The flexible lead of a power device ends in this piece, which a fitter bolts to a copper bar.

What it must do:
- Take an M10 stud in the middle of a 40 mm wide bar, with the lead leaving square to the bar's length.
- Lie flat on the bar under a conical spring washer 23 mm across, which must not ride up on anything.
- Hold a bare copper rope of 70 mm², 12 mm across, made of fine strands that fray easily. The joint is made on the rope, late in assembly.
- Carry 250 A rms without a hot spot, in damp cabinet air from -60 °C.
- Resist loosening when the rope is bent by hand.
- 30,000 a year.

One length of copper tube can be both socket and palm. I take 15 x 1.5 mm: its bore is the rope's 12 mm, and its wall has 64 mm² of copper. Pressed flat, it gives a palm two walls thick, 3 mm, and 22 mm wide. The part is drawn 3 mm thick and 23 mm wide, which is 5% more copper than the tube has; to reach that width the press must squeeze the palm to 2.85 mm. Tin keeps the contact face from corroding.

The hole is 10.5 mm. From its centre the palm stays flat for 12 mm to the shoulder, against the washer's radius of 11.5 mm, and it ends 12 mm beyond the hole.

The palm is pressed to one side, so its contact face is flush with the barrel. The mouth is flared by 1 mm to gather the strands and spare them at the bend. This flare stands proud of the contact face, but it begins 38 mm from the hole, well past the bar's edge at 20 mm. A round-nosed punch indents the barrel 6.5 mm deep to lock the rope.

The part in FreeCAD (millimetres):

```python
"""Lug. Tube pressed flat to one side, with an indent crimp in the barrel; the mouth is at z = 0."""

import FreeCAD as App
import Part
from FreeCAD import Vector

EDGE = 0.3
ROPE_D = 12
BARREL_T, BARREL_L, LUG_SHOULDER_L, MOUTH_FLARE, MOUTH_L = 1.5, 20, 10, 1, 4  # the shoulder clears a DIN 6796 M10 conical washer
BARREL_D, PALM_T, PALM_Y = ROPE_D + 2 * BARREL_T, 2 * BARREL_T, ROPE_D / 2
PALM_W, PALM_END_R, LUG_L, LUG_HOLE, LUG_HOLE_AT = 23, 32, 54, 10.5, 42
DENT_R, DENT_DEPTH, DENT_AT = 4, 1, 10
INDENT_DEPTH = 6.5  # from below, it takes 10% off the strands
Y, Z = Vector(0, 1, 0), Vector(0, 0, 1)


def lug_barrel(d, end, w, t):
    """Flared at the mouth, round as far as the shoulder, then falling to a flat of w x t at end."""
    quarters = Part.Wire([Part.makeCircle(d / 2, Vector(0, 0, BARREL_L), Z, 45 + 90 * k, 135 + 90 * k) for k in range(4)])
    x, low, high = (w - t) / 2, PALM_Y - t / 2, PALM_Y + t / 2
    flat = Part.Wire([
        Part.makeLine(Vector(x, high, end), Vector(-x, high, end)),
        Part.makeCircle(t / 2, Vector(-x, PALM_Y, end), Z, 90, 270),
        Part.makeLine(Vector(-x, low, end), Vector(x, low, end)),
        Part.makeCircle(t / 2, Vector(x, PALM_Y, end), Z, 270, 450),
    ])
    shoulder = Part.makeLoft([quarters, flat], True, True)
    barrel = Part.makeCylinder(d / 2, BARREL_L)
    mouth = Part.makeCone(d / 2 + MOUTH_FLARE, d / 2, MOUTH_L)
    return shoulder.multiFuse([barrel, mouth]).removeSplitter()


def lug_punches(r):
    """The deep indent from the palm's side and the anvil's mark opposite."""
    punches = []
    for side, depth in ((1, INDENT_DEPTH), (-1, DENT_DEPTH)):
        centre = Vector(0, side * (BARREL_D / 2 + DENT_R - depth), DENT_AT)
        tip = Part.makeSphere(r, centre, Y * side, -90, 0, 360)
        shank = Part.makeCylinder(r, BARREL_D, centre, Y * side)
        punches.append(tip.fuse(shank).removeSplitter())
    return Part.makeCompound(punches)


palm = BARREL_L + LUG_SHOULDER_L
hollow = lug_barrel(ROPE_D, palm - BARREL_T, PALM_W - PALM_T, EDGE)
hollow = hollow.cut(lug_punches(DENT_R + BARREL_T))

part = lug_barrel(BARREL_D, palm, PALM_W, PALM_T)
top = max(part.Faces, key=lambda f: f.CenterOfMass.z)
part = part.fuse(top.extrude(Vector(0, 0, LUG_L))).removeSplitter()
part = part.common(Part.makeCylinder(PALM_END_R, 2 * BARREL_D, Vector(0, -BARREL_D, LUG_L - PALM_END_R), Y))
part = part.cut(Part.makeCylinder(LUG_HOLE / 2, 2 * BARREL_D, Vector(0, -BARREL_D, LUG_HOLE_AT), Y))
part = part.cut(lug_punches(DENT_R))
part = part.cut(hollow)

result = part.removeSplitter()
Part.show(result)
```
